- Lower body of a bench rack for 96 pipette tips. Datum: centre of its underside, front at −y; millimetres.
- Tip plate: 116 × 80 skirt seats at z 51.2; a notch 35 wide at mid-front, back to y −37, clears the finger recess. Deck underside, z 61, leaves lanes 1.76 wide at x 0, ±18, ±36, opening to 7.9 at y ±9, ±27. Sprung nibs, x ±40, z 52.2, stand 0.35 out of both long sides and must hold lightly.
- Lid: 119.6 × 83.6 inside, lands at z 60. Clips 13.4 wide, x ±42.5, turn on 2.4 pins at y 44.7, z 57.3. Open, they rest level with the pins, beyond y 49.
- Latch: 7.6 wide window hangs at y −44, pulling up at z 48.6; its hook grips behind y −40.5 with 8 N. Fingertips need 5 mm behind it.
- Load: 98 N on eight tips in line. Tips end at z 11.3.
- Washed, drained, autoclaved at 121 °C.
- 500,000 a year.

The hard part is carrying 98 N up at z 61 in a deep, thin box. Five partitions stand in the free lanes. A bare plate averaging 1 mm would buckle at about 43 N, so each has four 6 mm cross ribs, set where the lanes open out, over bearers that reach the bench.

Medical PP stands the steam and washing, and injection moulding forms everything in one shot. Walls are 1.2 mm. The tool parts at z 57.3, through the pins, so the hinge brackets need no slides.

A 1.2 mm long wall would bow away from an 8 N hook. Webs at x 0 and ±36 tie both long walls to the partitions, behind the 6 mm wide catch lug and under the beads that hold the nibs. The beads are only 0.25 mm high, so they strip off the core.

A 1.5 mm recess down the front gives 5.4 mm behind the latch. Every cell inside is open at the top, so water pours out.

CAD program (FreeCAD, mm):

```python
"""Base."""

import FreeCAD as App
import Part
from FreeCAD import Vector
from math import radians, tan

WALL, PLAY, EDGE_R, BLEND_R, LEAD_IN = 1.2, 0.3, 0.4, 0.6, 0.5
DRAFT, TUB_DRAFT, RIB_DRAFT, END_DRAFT, MOUTH_ANGLE = 1, 1.5, 0.5, 15, 30
GATE_MARK_D, GATE_MARK_H = 2, 0.6  # the dimple where a sprue is trimmed
PITCH = 9
LENGTH, WIDTH, HEIGHT, CORNER, TUB_CORNER = 119, 83, 60, 5.5, 7
BAND_Z, BAND_STEP = 50, 1.2
LEDGE_Z = BAND_Z + WALL
SPLIT_Z = 57.3  # the band's widest line, level with the lug's top and the hinge pins
RECESS_W, RECESS_DEPTH, RECESS_Z = 27.5, 1.5, 55
FOOT_NOTCH_W, FOOT_NOTCH_H = 12, 1.2
FOOT_H, BEARER_T = 2.5, 0.9
BASE_GATE = (0, 0, FOOT_H)
PARTITIONS, PARTITION_PITCH, PARTITION_W, PARTITION_T = 5, 2 * PITCH, 64, 0.5  # 1.5 thick at the floor
BRACES, BRACE_W, SPINE_T, SPINE_Z = 4, 6, 0.6, 35
TIES, TIE_T = 3, 0.4  # webs from every second partition to both long walls
LUG_W, LUG_OUT, LUG_Z, LUG_CHAMFER = 6, 4.5, 48.9, 0.7
CATCH_Y, RAMP_L, RAMP_H = -40.5, 1, 0.4  # the lug's rear edge and the ramp that leads to it
BEAD_X, BEAD_L, BEAD_R, BEAD_H, BEAD_Z = 40, 14, 1, 0.25, 2.25  # the tip plate's detents, from the ledge
HINGE_X = 42.5
HINGE_W = 17
HINGE_Y = 44.7
PIN_D, CHEEK_T, CHEEK_R, CHEEK_Z, STOP_T, STOP_H = 2.4, 1.5, 1.3, 36, 1.5, 2.5
FORK_R = 4
LIP_OUT = PLAY + WALL
LIP_Y = -WIDTH / 2 - LIP_OUT
WEB_L = 2.1
FOLD_Y = LIP_Y - WEB_L / 2
DECK_T = 1.5
FIELD_H = 2.5
FLANGE_Z = HEIGHT - LEDGE_Z
DECK_Z = FLANGE_Z + FIELD_H
FINGER_W = 15
SLOT_W = 1.2


def lean(height, angle):
    return height * tan(radians(angle))


def plan(inset, corner=CORNER):
    """Length, width and corner radius of the band, drawn in by inset."""
    return LENGTH - 2 * inset, WIDTH - 2 * inset, corner - inset


def row(count, pitch):
    """Evenly spaced positions, centred on zero."""
    return [(i - (count - 1) / 2) * pitch for i in range(count)]


def edges_at(shape, z):
    """The edges that lie flat at height z."""
    return [e for e in shape.Edges if all(abs(v.Z - z) < 1e-4 for v in e.Vertexes)]


def frustum(bottom, top):
    """A flat-sided block between two rectangles, each given as half length, half width and height."""
    (x0, y0, z0), (x1, y1, z1) = bottom, top
    wedge = Part.makeWedge(-x0, z0, -y0, -y1, -x1, x0, z1, y0, y1, x1)  # it rises along Y
    wedge.rotate(Vector(0, 0, 0), Vector(1, 0, 0), 90)
    return wedge


def tier(size, z0, z1, angle, recess=None, recess_z=None):
    """A block of that plan which narrows from z0 toward z1; recess is the width of a bay in its front, up to recess_z."""
    length, width, radius = size
    (low, inset0), (high, inset1) = sorted([(z0, 0), (z1, lean(abs(z1 - z0), angle))])
    if radius:
        x, y = length / 2 - radius, width / 2 - radius
        r0, r1 = radius - inset0, radius - inset1
        parts = [frustum((x, y + r0, low), (x, y + r1, high))]
        for px, py, turn in ((x, y, 0), (-x, y, 90), (-x, -y, 180), (x, -y, 270)):
            corner = Part.makeCone(r0, r1, high - low, Vector(0, 0, 0), Vector(0, 0, 1), 90)
            corner.rotate(Vector(0, 0, 0), Vector(0, 0, 1), turn)
            parts.append(corner.translated(Vector(px, py, low)))
        block = frustum((x + r0, y, low), (x + r1, y, high)).multiFuse(parts).removeSplitter()
    else:
        block = frustum((length / 2 - inset0, width / 2 - inset0, low), (length / 2 - inset1, width / 2 - inset1, high))
    if recess:
        top = z0 if recess_z is None else recess_z
        bay = tier((recess, 2 * RECESS_DEPTH, 0), top, z1, -angle)
        block = block.cut(bay.translated(Vector(0, lean(abs(z0 - top), angle) - width / 2, 0)))
    return block


def blade(side, thickness, root_z, angle=RIB_DRAFT):
    """A plate of that side view, which thins from root_z downward."""
    points = [Vector(-thickness, y, z) for y, z in side]
    plate = Part.Face(Part.makePolygon(points + points[:1])).extrude(Vector(2 * thickness, 0, 0))
    return plate.common(tier((thickness, 2 * WIDTH, 0), root_z, 0, angle))


def beads(wall_y, z, height):
    """Four low detent beads on the two long walls, standing inward."""
    rod = Part.makeCylinder(BEAD_R, BEAD_L, Vector(-BEAD_L / 2, wall_y + BEAD_R - height, z), Vector(1, 0, 0))
    bead = rod.common(Part.makeBox(BEAD_L, 3 * height, 2 * BEAD_R,
                                   Vector(-BEAD_L / 2, wall_y - 1.5 * height, z - BEAD_R)))
    pair = [bead, bead.mirror(Vector(0, 0, 0), Vector(0, 1, 0))]
    return [b.translated(Vector(x, 0, 0)) for x in (-BEAD_X, BEAD_X) for b in pair]


def partitions():
    """Plates that carry the deck after every second column, braced by ribs and joined by a low spine."""
    top = LEDGE_Z + DECK_Z - DECK_T
    plate = tier((PARTITION_T, PARTITION_W, 0), top, FOOT_H, -RIB_DRAFT)
    brace = tier((BRACE_W, PARTITION_T, 0), top, FOOT_H, -RIB_DRAFT)
    plates = []
    for x in row(PARTITIONS, PARTITION_PITCH):
        plates.append(plate.translated(Vector(x, 0, 0)))
        plates += [brace.translated(Vector(x, y, 0)) for y in row(BRACES, PARTITION_PITCH)]
    spine = tier(((PARTITIONS - 1) * PARTITION_PITCH, SPINE_T, 0), SPINE_Z, FOOT_H, -RIB_DRAFT)
    return spine.multiFuse(plates).removeSplitter()


def base_room():
    """The inside of the base: tip room, the tip plate's seat with its beads, and the mouth with its lead-in."""
    shelf, mouth = RECESS_Z + WALL, WALL - lean(HEIGHT - LEDGE_Z, RIB_DRAFT)
    floor_z = FOOT_H + WALL
    room = tier(plan(BAND_STEP + WALL, TUB_CORNER), LEDGE_Z, floor_z, TUB_DRAFT, RECESS_W + 2 * WALL + 2 * PLAY)
    room = room.cut(partitions()).removeSplitter()
    room = room.makeFillet(EDGE_R, edges_at(room, floor_z))
    tie = tier((TIE_T, WIDTH, 0), BAND_Z, FOOT_H, -RIB_DRAFT)
    for x in row(TIES, 2 * PARTITION_PITCH):  # ties hold the long walls behind the lug and under the beads
        room = room.cut(tie.translated(Vector(x, 0, 0)))
    seat = tier(plan(mouth), HEIGHT, LEDGE_Z, RIB_DRAFT, RECESS_W + 2 * WALL, shelf)
    for bead in beads(WIDTH / 2 - WALL, LEDGE_Z + BEAD_Z, BEAD_H):
        seat = seat.cut(bead)
    seat = seat.fuse(tier(plan(mouth - LEAD_IN), HEIGHT, HEIGHT - WALL, MOUTH_ANGLE)).removeSplitter()
    dip = tier((FINGER_W + 2 * SLOT_W, WIDTH - 2 * WALL, 0), LEDGE_Z, LEDGE_Z - PLAY, RIB_DRAFT)
    for x in (-BEAD_X, BEAD_X):  # the ledge dips under the tip plate's sprung nibs
        seat = seat.fuse(dip.translated(Vector(x, 0, 0)))
    return room.fuse(seat).removeSplitter()


front, back = -WIDTH / 2, WIDTH / 2

# Tub and band, with the finger recess down the front
base = tier(plan(BAND_STEP, TUB_CORNER), BAND_Z, 0, TUB_DRAFT, RECESS_W + PLAY)
base = base.makeFillet(BLEND_R, [e for e in base.Edges
                                 if abs(e.CenterOfMass.x) < RECESS_W and e.BoundBox.ZLength > BAND_Z / 2])
base = base.fuse(tier(plan(0), SPLIT_Z, BAND_Z, DRAFT, RECESS_W, RECESS_Z))
base = base.fuse(tier(plan(0), SPLIT_Z, HEIGHT, DRAFT)).removeSplitter()
base = base.makeFillet(EDGE_R, edges_at(base, 0))
base = base.makeFillet(EDGE_R / 2, edges_at(base, HEIGHT))

# Catch lug; it is hollow from below, and the latch's hook clicks in behind its side walls
nose, root = front - LUG_OUT, front + RECESS_DEPTH + WALL / 2
underside = [(root, BAND_Z), (CATCH_Y + lean(BAND_Z - LUG_Z, DRAFT), BAND_Z), (CATCH_Y, LUG_Z),
             (CATCH_Y - RAMP_L, LUG_Z + RAMP_H), (FOLD_Y, LUG_Z), (nose + LUG_CHAMFER, LUG_Z)]
lug = blade([(root, SPLIT_Z), *underside, (nose + lean(SPLIT_Z - LUG_Z, DRAFT), LUG_Z + LUG_CHAMFER), (nose, SPLIT_Z)],
            LUG_W, SPLIT_Z)
hollow = tier((LUG_W - 2 * WALL, 2 * (root - nose - WALL), 0), LUG_Z, SPLIT_Z - WALL, RIB_DRAFT)
base = base.fuse(lug.cut(hollow.translated(Vector(0, root, 0)))).removeSplitter()

# Hinge brackets: two cheeks hold the pin and, behind it, the bar on which the open lid rests
tip, tub = HINGE_Y + FORK_R + PLAY + STOP_T, back - BAND_STEP - WALL / 2
cheek = blade([(tub, SPLIT_Z), (tub, CHEEK_Z), (tip - lean(STOP_H, DRAFT), SPLIT_Z - STOP_H), (tip, SPLIT_Z)],
              CHEEK_T, SPLIT_Z)
span = HINGE_W - CHEEK_T
pin = Part.makeCylinder(PIN_D / 2, span, Vector(-span / 2, HINGE_Y, SPLIT_Z), Vector(1, 0, 0))
bar = tier((span, STOP_T, 0), SPLIT_Z, SPLIT_Z - STOP_H, DRAFT).translated(Vector(0, tip - STOP_T / 2, 0))
ends = [Vector(-CHEEK_T / 2, HINGE_Y - CHEEK_R, SPLIT_Z), Vector(-CHEEK_T / 2, HINGE_Y + CHEEK_R, SPLIT_Z)]
crown = Part.Arc(ends[0], Vector(-CHEEK_T / 2, HINGE_Y, SPLIT_Z + CHEEK_R), ends[1]).toShape()
knuckle = Part.Face(Part.Wire([crown, Part.makeLine(ends[1], ends[0])])).extrude(Vector(CHEEK_T, 0, 0))
brackets = []
for x in (-HINGE_X, HINGE_X):
    brackets += [s.translated(Vector(x, 0, 0)) for s in (pin, bar)]
    for side in (-span / 2, span / 2):
        brackets += [s.translated(Vector(x + side, 0, 0)) for s in (cheek, knuckle)]
base = base.multiFuse(brackets).removeSplitter()

# The room leaves the partitions standing up to the ledge; their heads rise from there
base = base.cut(base_room())
heads = partitions().common(Part.makeBox(LENGTH, WIDTH, HEIGHT, Vector(-LENGTH / 2, front, LEDGE_Z - 2 * PLAY)))
base = base.fuse(heads).removeSplitter()

# Foot rim, notched at both ends; inside it are bearers under the partitions' ribs, and the gate's mark
spread = lean(BAND_Z, TUB_DRAFT) + WALL
foot = tier(plan(BAND_STEP + spread, TUB_CORNER), 0, FOOT_H, DRAFT, RECESS_W + 2 * spread)
foot = foot.fuse(tier((LENGTH, FOOT_NOTCH_W, 0), 0, FOOT_NOTCH_H, END_DRAFT)).removeSplitter()
bearer = tier((LENGTH, BEARER_T, 0), FOOT_H, 0, DRAFT)
for y in row(BRACES, PARTITION_PITCH):
    foot = foot.cut(bearer.translated(Vector(0, y, 0)))
base = base.cut(foot)
base = base.cut(Part.makeCone(GATE_MARK_D / 2, 0, GATE_MARK_H, Vector(*BASE_GATE)))

result = base.removeSplitter()
Part.show(result)
```
